A small ABS water tank in a floor robot needs its lid, 300,000 a year. All in mm, from the floor under the robot's centre: x forward, y left, z up.

The tank's rim lies at z 67, 1.8 wide. Its outer line runs through (-123,-97), (-123,22), (-145,22), (-145,-25), (-159.5,-25) and (-159.5,-46), then along a 166 radius about the centre to y -97. The tank's inner floor is at z 20.8.

The lid must also hold the tank, on two posts with tops at z 67, for 2.9 mm screws at (-116,-101) and (-116,-24). Two silicone hoses, 2 mm bore, come from above: the pump draws at (-136,-18), and the station fills at (-139,10). The pump should get nearly all the water. Air passes through a stick-on membrane, 10 mm across, at (-140,-55). The joint stays watertight for life, under no pressure.

A lasting watertight joint to an ABS tank means a lid of ABS, welded on. It is a 2 mm plate with the tank's outline. A rib under it, 1.2 mm thick and 2 mm deep, fits inside the rim with 0.1 mm of play and centres the lid for welding.

Two ears, 7 mm wide, reach over to the posts, so the lid carries the tank and no screw passes through the water space.

Both hoses stretch over plain nipples, 3.8 mm thick and 5 mm high. Under the pump's nipple a tube goes down to z 23, which is 2.2 mm above the tank's floor, so only a few millilitres stay behind. Its bore widens downward and its outside narrows, as the core and the cavity must both let go. The filling nipple simply opens under the plate. A 4 mm hole lies under the membrane and leaves it a 3 mm ring to stick to. The whole lid is injection moulded without slides.

The model, in FreeCAD:

```python
"""Clean tank lid."""

from math import radians, tan

import FreeCAD as App
import Part
from FreeCAD import Vector

DRAFT = 0.6
LARGE = dict(d=2.9, boss=6, pilot=2.3, clear=3.3, head=6.2)  # thread-forming screws
TANK_R, TANK_FRONT, TANK_TOP, TANK_FLOOR = 166, -123, 67, 19
TANK, TANK_BACK, TANK_VENT = (22, -97), -159.5, (-140, -55)  # 110 ml
TANK_WALL = 1.8
TANK_SCREWS = [(-116, -101), (-116, -24)]
TANK_NIPPLES = [(-136, -18), (-139, 10)]


def slot(a, b, width):
    a, b = Vector(*a, 0), Vector(*b, 0)
    along = (b - a).normalize() * (width / 2)
    side = Vector(-along.y, along.x, 0)
    edges = [
        Part.LineSegment(a - side, b - side).toShape(),
        Part.Arc(b - side, b + along, b + side).toShape(),
        Part.LineSegment(b + side, a + side).toShape(),
        Part.Arc(a + side, a - along, a - side).toShape(),
    ]
    return Part.Face(Part.Wire(edges))


def tank_outline(inset=0):
    """The outline of the tank, moved inward by inset."""
    near, far = TANK[0] - inset, TANK[1] + inset
    r, front, back = TANK_R - inset, TANK_FRONT - inset, TANK_BACK + inset
    on_rim = lambda y: Vector(-((r**2 - y**2) ** 0.5), y, 0)
    corner = -((r**2 - back**2) ** 0.5)
    points = [
        on_rim(far),
        Vector(front, far, 0),
        Vector(front, near, 0),
        Vector(-145 + inset, near, 0),
        Vector(-145 + inset, -25 - inset, 0),
        Vector(back, -25 - inset, 0),
        Vector(back, corner, 0),
    ]
    edges = [Part.LineSegment(p, q).toShape() for p, q in zip(points, points[1:])]
    edges.append(Part.Arc(points[-1], on_rim((corner + far) / 2), points[0]).toShape())
    return Part.Face(Part.Wire(edges))


def pad(face, root, tip):
    return face.translated(Vector(0, 0, root)).extrude(Vector(0, 0, tip - root))


def drawn(d, centre, start, end, draft=DRAFT):
    """A round with draft: true to size at start, and narrowing toward end."""
    length = abs(end - start)
    return Part.makeCone(d / 2, d / 2 - length * tan(radians(draft)), length,
                         Vector(*centre, start), Vector(0, 0, end - start))


def hole(d, centre, start, end):
    return Part.makeCylinder(d / 2, end - start, Vector(*centre, start))


front, nipples = TANK_FRONT, TANK_NIPPLES
near, far = TANK

ears = [slot((front - 2.5, min(max(y, far + 4), near - 4)), (x, y), 7) for x, y in TANK_SCREWS]
plate = pad(tank_outline(), TANK_TOP, TANK_TOP + 2)
plate = plate.multiFuse([pad(ear, TANK_TOP, TANK_TOP + 2) for ear in ears]).removeSplitter()

# locates it for welding
inset = TANK_WALL + 1.3
rim = pad(tank_outline(inset - 1.2), TANK_TOP - 2, TANK_TOP).cut(
    pad(tank_outline(inset), TANK_TOP - 2, TANK_TOP))

lid = plate.multiFuse(
    [rim, drawn(6, nipples[0], TANK_TOP, TANK_FLOOR + 4)]
    + [drawn(3.8, nipple, TANK_TOP + 2, TANK_TOP + 7) for nipple in nipples]
).removeSplitter()

lid = lid.cut(drawn(1.9, nipples[0], TANK_TOP + 7, TANK_FLOOR, draft=-DRAFT))
lid = lid.cut(hole(4, TANK_VENT, TANK_TOP, TANK_TOP + 2))  # under a membrane that passes air and no water
lid = lid.cut(drawn(1.85, nipples[1], TANK_TOP + 7, TANK_TOP, draft=-DRAFT))
for screw in TANK_SCREWS:
    lid = lid.cut(hole(LARGE["clear"], screw, TANK_TOP, TANK_TOP + 2))

result = lid
Part.show(result)
```
